This piece sits on the foot of a lifting screw and turns a surrounding tube while it slides along it by 200 mm.

From the screw's foot as datum: the foot is 9.94 mm in diameter and 16 mm long, with a 4 mm spring pin, 16 mm long, crossing it at 8 mm. Above 16 mm the thread starts.

The tube is anodised aluminium with a hexagon bore, 17.4 mm across flats and 0.6 mm in the corners. The piece enters it foot first, by feel, through a short cone.

At the top of the travel its upper face is the end stop. It meets a bronze nut whose bore opens to 16.7 mm. A firm hand on the crank gives 2 N m of drive, or about 1,400 N against that stop.

Annual quantity 3,000.

It slides in anodised aluminium and is pinned to steel, so brass is a good partner for both and cuts fast. The shop bores and chamfers it on a stub of bar, mills the six flats and faces it off.

At 17 mm across flats it has 0.4 mm of play in the tube. It uses the whole 16 mm foot, for guidance. The bore is 10 mm.

The two ends differ. The lower one is chamfered at 45° from a 16 mm circle, so it leads itself in. The upper one is only trimmed to 19 mm, because the nut's mouth leaves little to stop on: about 30 mm², mostly at the corners. At 1,400 N that is 47 MPa, which brass can take.

The pin hole goes through two opposite flats at mid-length, where the 16 mm pin ends 0.5 mm below each surface. The stop pushes the piece off the foot, so the pin takes that load: 1,400 N / (2 × 4 × 3 mm²) = 58 MPa on the brass.

The part in build123d (millimetres):

```python
"""Hex slider."""

from build123d import *

LEAD_IN = 0.5
PIN_D = 4  # ISO 8752 spring pins
DRIVER_AF = 17
DRIVER_L = 16
DRIVER_BORE = 10
DRIVER_NOSE, DRIVER_FACE = 16, 19  # the end that leads in, and the end that meets the nut


def half_section(points):
    """The section (radius, z) of a round piece."""
    with BuildSketch(Plane.XZ) as section:
        Polygon(*points, align=None)
    return section.sketch


bore, nose, face, past = DRIVER_BORE / 2, DRIVER_NOSE / 2, DRIVER_FACE / 2, DRIVER_AF * 2 / 3
turned = half_section([(bore + LEAD_IN, 0), (nose, 0), (past, past - nose), (past, DRIVER_L - past + face), (face, DRIVER_L), (bore + LEAD_IN, DRIVER_L), (bore, DRIVER_L - LEAD_IN), (bore, LEAD_IN)])
with BuildPart() as slider:
    with BuildSketch():
        RegularPolygon(DRIVER_AF / 2, 6, major_radius=False)
    extrude(amount=DRIVER_L)
    revolve(turned, Axis.Z, mode=Mode.INTERSECT)
    with Locations(Location((0, 0, DRIVER_L / 2), (90, 0, 0))):
        Hole(PIN_D / 2)

result = slider.part
```
